Design the back half of an indoor two-pole 125 A, 400 V breaker's case, holding hot live parts; 200,000 a year. In mm from panel (h) and case centre (x, u; line end +u):

- Panel: M4 screws, x 0, u ±56.
- Cover: joint h 33, 130 × 50.8; screw bosses x 0, u ±48.3.
- Poles: x ±12.5; contents 20 wide, u ±47.6, from h 6 except the crossbar. Left pole: steel frame 19.2 wide, in which the handle yoke's feet rock at u 1.2, h 34.5.
- Live M3 screws from behind: u 36.5, −34.5; left pole also 15.1, −18.6; under a 1.2 sheet.
- Terminals: u ±57.8; lugs 16 wide; strap undersides h 21.5 line, 22 load; 14.4 wide, notched to 11.2 at u 51–53.4; M8 nuts, 13 across flats.
- Crossbar: journal 10, u −8, h 18; its cranks, 16.2 wide at each pole, swing down to h 3.7 between u −6 and 10. Trip bar: shaft 4.4, u −26, h 33.
- Arc barrier u 25–26; vent baffle 42.5–43.5.

Each terminal takes 10 N m and 236 N outward; impulse 8 kV.

Hot straps pull on this part, so it must not soften. It is compression-moulded in BMC, a thermoset, with 0.5° draft.

Each pole has its own bay, 20.8 mm wide at the joint, which leaves a 4.2 mm wall between them. Lips on the side walls and a tongue on the middle wall rise 5 mm into the cover, so no straight path leads out through the side joints.

Hexagon pockets 13.35 mm across flats hold the nuts against 10 N m. Keys fill the strap notches and take the cable's pull. At the load end that is 236 / (2 × 1.5 × 1.8) = 44 MPa.

The crossbar drops through a slot in the middle wall into round seats, and the trip bar lies in half bearings at the joint. A rib 7.5 mm high lengthens the surface path between the left pole's screw at u 15.1 and the line strap. The live screws seat 4.4 mm deep, and a 1.4 mm recess takes the sheet.

The model, in build123d:

```python
"""Base."""

from math import cos, radians, sin
from build123d import *

LENGTH, WIDTH, PITCH, DRAFT = 130, 50.8, 25, 0.5  # widest at the joint, where two walls overlap
POLES = LEFT, RIGHT = -PITCH / 2, PITCH / 2
FLOOR = 3.2
PAD = 6
SPLIT = 33
BAY_X, BAY_U = 10.4, 48  # half width and half length of a pole's bay
LIP, LIP_T, SIDE_LIP_U, SPIGOT_W = 5, 1.2, 60, 7.1  # overlap of base and cover at the walls and round the screws
POCKET_X, POCKET_U = 7.2, 51.1  # terminal pocket in the cover: half width, inner end
LUG_X = 8.2
MOUNT_U = 56
DOVETAIL_U = 61.4
CASE_SCREW_U, CASE_SCREW_SEAT, CASE_WELL = 48.3, 16, 7.7
SHEET_X = 23.5
SHEET_SEAT = 1.4
SCREW_SEAT = 4.4
BOLT_U = 57.8
TERMINAL = 24
NUT_AF, NUT_T, KEY_X, KEY_U = 13, 6.8, 5.6, (51, 53.4)  # its nut; notches in the strap, on keys of the base
STRAP_W = 14.4
STRAP_T = 2.5
STRAP_R = 2
RISER_U = 47.6
STRAP_SCREW_U = 36.5
CHUTE_U = (26, 42.5)
BAFFLE_T = 1
CROSSBAR = Vector(-8, 18)
YOKE = Vector(1.2, 34.5)
TRIP_BAR = Vector(-26, 33)
FRAME_X, BRIDGES, JOURNAL_D = 9.6, ((-22.5, -14.7), (11.2, 19)), 10
SHAFT_D = 4.4
HEATER_T = 2
HEATER_SCREW_U = -34.5
SUB = Mode.SUBTRACT


def polar(length, angle):
    return Vector(length * cos(radians(angle)), length * sin(radians(angle)))


BASE_SCREWS = [*[(LEFT, sum(bridge) / 2) for bridge in BRIDGES], *[(x, u) for x in POLES for u in (STRAP_SCREW_U, HEATER_SCREW_U)]]
TERMINALS = [(x, end * BOLT_U) for end in (1, -1) for x in POLES]
UNDER_STRAP = {BOLT_U: TERMINAL - STRAP_T, -BOLT_U: TERMINAL - HEATER_T}


def outline(*corners):
    """A face through corners (a, b) or (a, b, radius)."""
    with BuildSketch() as sketch:
        Polygon(*[corner[:2] for corner in corners], align=None)
        for corner in corners:
            if corner[2:]:
                fillet(sketch.vertices().sort_by_distance((*corner[:2], 0))[0], corner[2])
    return sketch.sketch


def corner(point, *radius):
    return (point.X, point.Y, *radius)


def mirrored(*corners):
    """Corners of the right half, and those of the left half after them."""
    return [*corners, *[(-a, *rest) for a, *rest in reversed(corners) if a]]


def drafted(plan, h0, h1, mode=Mode.ADD, taper=DRAFT):
    """A plan view, extruded from h0 and narrowing toward h1."""
    start, solids = Plane.XY.offset(h0), []
    for face in plan.faces():
        solid = Solid.extrude(start * face, (0, 0, h1 - h0))
        walls = solid.faces().filter_by(lambda wall: abs(wall.normal_at().Z) < 0.5)
        solids.append(solid.draft(walls, start, taper if h1 > h0 else -taper) if taper else solid)
    add(solids, mode=mode)


def block(xs, us, h0, h1, radius=0, mode=Mode.ADD, taper=DRAFT):
    with BuildSketch() as plan, Locations((sum(xs) / 2, sum(us) / 2)):
        size = abs(xs[1] - xs[0]), abs(us[1] - us[0])
        RectangleRounded(*size, radius) if radius else Rectangle(*size)
    drafted(plan.sketch, h0, h1, mode, taper)


def post(places, d, h0, h1, mode=Mode.ADD, taper=DRAFT):
    with BuildSketch() as plan, Locations(*places):
        Circle(d / 2)
    drafted(plan.sketch, h0, h1, mode, taper)


def rod(centre, d, x0, x1, mode=Mode.ADD):
    """A cylinder across, about the point (u, h)."""
    return extrude(Plane.YZ.offset(x0) * Pos(centre) * Face(Wire.make_circle(d / 2)), x1 - x0, mode=mode)


def about(middle, half):
    return middle - half, middle + half


def case_plan(pockets=False):
    """The case at its joint, with dovetails for phase barriers and terminal shrouds."""
    x, u, (x0, x1) = WIDTH / 2, LENGTH / 2, about(RIGHT, POCKET_X)
    pocket = [(x0, u, 0.9), (x0, POCKET_U, 2.3), (x1, POCKET_U, 2.3), (x1, u, 0.9)] * pockets
    end = [(2.1, DOVETAIL_U, 0.4), (1.4, u, 0.7), *pocket, (x - 1.3, u, 0.7), (x - 2, DOVETAIL_U, 0.4), (x, DOVETAIL_U, 0.7)]
    return outline(*mirrored(*[(a, -b, r) for a, b, r in end], *reversed(end)))


def bay(x, h1, mode=SUB):
    block(about(x, BAY_X), about(0, BAY_U), SPLIT, h1, 1, mode)


def tongue(play=0, mode=Mode.ADD):
    """Between the poles, with a spigot round the two screws at each end."""
    with BuildSketch() as plan, GridLocations(0, MOUNT_U + CASE_SCREW_U, 1, 2):
        SlotCenterToCenter(MOUNT_U - CASE_SCREW_U, SPIGOT_W + 2 * play, rotation=90)
    drafted(plan.sketch, SPLIT, SPLIT + LIP, mode)
    block(about(0, 0.65 + play), about(0, CASE_SCREW_U - 3), SPLIT, SPLIT + LIP, mode=mode)


def hexagon(across):
    return outline(*[corner(polar(across / 3**0.5, angle)) for angle in range(0, 360, 60)])


def terminal_pockets(mode=SUB):
    """Room for lug, nut and bolt in the base."""
    for x, u in TERMINALS:
        end, pad = u / BOLT_U, UNDER_STRAP[u]
        block(about(x, LUG_X), (end * (BAY_U - 4), end * 90), SPLIT, pad, mode=mode)
        drafted(Pos(x, u) * hexagon(NUT_AF + 0.35), pad, pad - NUT_T, mode)
        block(about(x, 4.4), (u, end * 90), pad, pad - NUT_T, mode=mode)
        post([(x, u)], 9, pad - NUT_T, 8, mode)


pad, case_screws = UNDER_STRAP[BOLT_U], [(0, u) for u in about(0, CASE_SCREW_U)]
with BuildPart() as part:
    drafted(case_plan(), SPLIT, 0)
    for x in POLES:
        bay(x, PAD)
        block(about(x, 8.2), (BRIDGES[0][1] + 1, BRIDGES[1][0] - 0.5), PAD, FLOOR, 1, SUB)  # room for the crossbar
        block(about(x, BAY_X + 0.5), (19.6, 22.4), PAD, 13.5)  # creepage rib
        for wall in (-1, 1):
            ribs = x + wall * 8.2, x + wall * (BAY_X + 0.5)
            block(ribs, (21, CHUTE_U[0] - BAFFLE_T - 0.1), PAD, SPLIT - 3)  # hold barrier, chute and baffle
            block(ribs, (CHUTE_U[1] + BAFFLE_T + 0.1, BAY_U + 0.5), PAD, pad - 1)
            block(ribs, about(CROSSBAR.X, JOURNAL_D / 2 - 0.3), PAD, CROSSBAR.Y - 3.5)  # crossbar seats
    for wall in (-1, 1):  # guides that keep the yoke's feet in the frame
        block((LEFT + wall * (FRAME_X + 0.15), LEFT + wall * (BAY_X + 0.5)), about(YOKE.X, 2), PAD, SPLIT)
    block((RIGHT + 8.4, RIGHT + BAY_X + 0.5), about(TRIP_BAR.X, 3.9), PAD, SPLIT)  # the trip bar's outer bearing
    post(case_screws, CASE_WELL + 2.5, PAD, SPLIT)
    terminal_pockets()
    for x, u in TERMINALS:
        end = u / BOLT_U
        for wall in (-1, 1):  # keys that take the cable's pull and the bolt's torque
            block((x + wall * (KEY_X + 0.1), x + wall * (LUG_X + 0.5)), (end * (KEY_U[0] + 0.08), end * (KEY_U[1] - 0.08)), UNDER_STRAP[u], TERMINAL - 0.2)
        block(about(x, 6), (end * 54, end * 62.5), 0, 5.5, 1.5, SUB)  # cored
    for x in POLES:
        block(about(x, STRAP_W / 2 + 0.15), (BAY_U - 2, RISER_U + STRAP_R + 0.1), pad, pad - STRAP_R, mode=SUB)
    for wall in (-1, 1):  # lips on the side walls
        block((wall * (RIGHT + BAY_X), wall * (RIGHT + BAY_X + LIP_T)), about(0, SIDE_LIP_U), SPLIT, SPLIT + LIP)
    tongue()
    block(about(0, 3), about(CROSSBAR.X, JOURNAL_D / 2 + 0.25), SPLIT + LIP + 1, CROSSBAR.Y, mode=SUB)
    block(about(0, 3), about(TRIP_BAR.X, 3.8), SPLIT + LIP + 1, SPLIT, mode=SUB)
    rod(CROSSBAR, JOURNAL_D + 0.2, LEFT - BAY_X + 0.2, RIGHT + BAY_X - 0.2, SUB)
    rod(TRIP_BAR, SHAFT_D + 0.3, -3, RIGHT + BAY_X - 0.1, SUB)
    post([(0, u) for u in about(0, MOUNT_U)], 5.2, 0, SPLIT + LIP, SUB)
    post(case_screws, CASE_WELL, 0, CASE_SCREW_SEAT, SUB)
    post(case_screws, 4.3, CASE_SCREW_SEAT, SPLIT + LIP, SUB)
    post(BASE_SCREWS, 6.4, 0, SCREW_SEAT, SUB)
    post(BASE_SCREWS, 3.6, SCREW_SEAT, PAD, SUB)
    block(about(0, SHEET_X + 0.25), about(0, CASE_SCREW_U + 0.25), 0, SHEET_SEAT, 2, SUB)

result = part.part
```
